Bearing plate between the rotor casing and the discharge chamber of an ammonia screw compressor; 60 a year. Datum: centre of the casing-side face, x across, y up, z outward, in mm.

- Two rotors, 162.7 in diameter, turn on (±62.5, 30), 0.1 from the face.
- Each has an 80 × 58 bush from z 1.5, oiled at z 17.5, and a 50 × 90 × 40 thrust bearing pair from z 60, free radially. Thrust reaches 12.7 kN toward the rotors.
- A retainer closes the bearings at z 101, with four M8 on a 106 circle round each axis, at 45°.
- A capacity slide, 129.8 in diameter less the rotor bores, travels 150 through the plate on (0, -85).
- Gas also leaves by an end port round (0, -11).
- Both neighbours have 410 flanges: eighteen M12 from 0°, and two 10 dowels at 150° and 330°, all on a 372 circle. Each seals against the plate with a 4 mm O-ring, 324 in middle diameter, in a groove in its own face.
- Oil enters from -x, by an R1/4 taper fitting seated 200 out.
- 21 bar.

Bushes, thrust bearings and slide must all line up, so I put their bores in one grey iron casting. It is cast solid, with draft and 3 mm of stock on its faces, and every opening is machined. The flange is 35 mm thick, and a twin boss carries the bearings out to 101 mm.

Each 80 mm bush bore opens to 91 mm for the thrust bearing, which gives the 90 mm ring 0.5 mm of radial room. The shoulder between them takes the thrust: 12,700 / (π/4 × (90² - 80²)) = 9.5 MPa.

One drilling from the -x side crosses the first bush bore and ends in the second, so a single fitting oils both.

The slide's way is bored to 130 mm, but only from 12 mm behind the face. The wall left there is opened just to the slide's own section, so it still covers the rotors' ends beside it. The end port is a 52 × 34 mm slot above the slide.

The part in OpenSCAD (millimetres):

```openscad
// Outlet housing.

$fn = 96;
FN_LARGE = 180;  // for large radii
eps = 0.01;

R14 = 13.157;  // ISO 7-1 pipe threads: taper on the fittings, so that they seal at any angle, and parallel (Rp) in the holes
PITCH_8 = 1.25;
CORE_8 = 6.8;
CORE_R14 = 11.8;
CLEAR_12 = 13.5;
CENTRES = 125;
ROTOR_D = 163;
MALE = [-CENTRES / 2, 30];
FEMALE = [CENTRES / 2, 30];
SLIDE = [0, -85];
FLANGE_D = 410;
STOCK = 3;
DRAFT = 1.5;
JOINT_BOLTS = circle_of(372, 18);
DOWELS = circle_of(372, 2, 150);
DOWEL_FREE = 10.02;
PLATE_T = 35;
OUTLET_L = 101;
TWIN_D = 126;
BUSH_D = 80;
GALLERY = 17.5;
GALLERY_END = FEMALE[0] - 30;
OIL_SEAT = -200;
THRUST_OD = 90;
THRUST_L = 40;
// the outer rings are clamped endwise and free radially, so that the bushes take all radial load
THRUST_BORE = THRUST_OD + 1;
NIP_SHIM = 1;
THRUST_END = OUTLET_L - NIP_SHIM;
RETAINER_BOLTS = concat(circle_of(106, 4, 45, MALE), circle_of(106, 4, 45, FEMALE));
SLIDE_D = 130;
// the axial port, for a volume ratio of 4 at part load
PORT = [52, 34];
PORT_Y = -11;
PORT_DEEP = 40;
PORT_WALL = 12;
PORT_R = 7.5;
PORT_PLAY = 0.3;
SCALLOP_D = ROTOR_D + 0.2;


function circle_of(d, count, start = 0, centre = [0, 0]) =
    [for (k = [0 : count - 1])
        let (a = start + 360 * k / count)
        centre + d / 2 * [cos(a), sin(a)]];

// Points of an arc, without its end point
function arc(centre, r, from, to) =
    let (n = ceil($fn * abs(to - from) / 360))
    [for (i = [0 : n - 1])
        let (a = from + (to - from) * i / n)
        centre + r * [cos(a), sin(a)]];

module disc(d, z0, z1, at) {
    translate([0, 0, z0])
        linear_extrude(z1 - z0)
            for (p = at)
                translate(p) circle(d = d);
}

module slot(length, d) {
    hull()
        for (side = [-1, 1])
            translate([side * (length - d) / 2, 0]) circle(d = d);
}

// A round pad of diameter d at z1, with draft down to z0.
module pad(d, z0, z1) {
    foot = d / 2 + (z1 - z0) * tan(DRAFT);
    translate([0, 0, z0])
        cylinder(r1 = foot, r2 = d / 2, h = z1 - z0);
}

// The slide's section, with round corners. The wall beside it covers the rotors' ends.
module slide_way(depth) {
    r = SCALLOP_D / 2 - PORT_PLAY;
    x = FEMALE[0];
    top = FEMALE[1];
    swing = asin(x / (r + PORT_R));
    nose = top - (r + PORT_R) * cos(swing) + PORT_R;
    shoulder = top - r;

    // Lower arc, from corner to corner through the lowest point
    low = SLIDE[1] - SLIDE_D / 2 - PORT_PLAY;
    rise = shoulder - 2 * PORT_R - low;
    low_r = (rise * rise + x * x) / (2 * rise);
    low_a = atan2(rise - low_r, x);

    linear_extrude(depth)
        polygon(concat(
            arc(FEMALE, r, 270 - swing, 270),
            arc([x, shoulder - PORT_R], PORT_R, 90, -90),
            arc([0, low + low_r], low_r, low_a, -180 - low_a),
            arc([-x, shoulder - PORT_R], PORT_R, 270, 90),
            arc(MALE, r, 270, 270 + swing),
            arc([0, nose - PORT_R], PORT_R, 90 + swing, 90 - swing)
        ));
}

difference() {
    // Flange, with an oval round both rotor axes
    union() {
        pad(FLANGE_D - 2 + 2 * STOCK * tan(DRAFT), 0, PLATE_T, $fn = FN_LARGE);
        translate([0, MALE[1], PLATE_T - eps])
            linear_extrude(OUTLET_L - PLATE_T + eps)
                slot(CENTRES + TWIN_D, TWIN_D, $fn = FN_LARGE);
    }

    // Bores for the bushes, the thrust bearings and the slide
    disc(BUSH_D, -eps, OUTLET_L + eps, [MALE, FEMALE]);
    disc(THRUST_BORE, THRUST_END - THRUST_L, OUTLET_L + eps, [MALE, FEMALE]);
    disc(SLIDE_D, PORT_WALL, OUTLET_L + eps, [SLIDE], $fn = FN_LARGE);

    // Openings in the joint face
    translate([0, 0, -eps])
        slide_way(PORT_WALL + 2 + eps, $fn = FN_LARGE);
    translate([0, PORT_Y, -eps])
        linear_extrude(PORT_DEEP + eps)
            slot(PORT[0], PORT[1]);

    // Dowels, joint bolts and blind threads for the retainer
    disc(DOWEL_FREE, -eps, PLATE_T + eps, DOWELS);
    disc(CLEAR_12, -eps, PLATE_T + eps, JOINT_BOLTS);
    disc(8, OUTLET_L - 18, OUTLET_L + eps, RETAINER_BOLTS);
    disc(CORE_8, OUTLET_L - 18 - 2 * PITCH_8, OUTLET_L + eps, RETAINER_BOLTS);

    // Rp1/4 on a spot face in the -x side; the drilling runs on to the gallery's end
    for (bore = [[22, OIL_SEAT], [R14, OIL_SEAT + 16], [CORE_R14, GALLERY_END]])
        translate([-FLANGE_D, MALE[1], GALLERY])
            rotate([0, 90, 0])
                cylinder(d = bore[0], h = bore[1] + FLANGE_D);
}
```
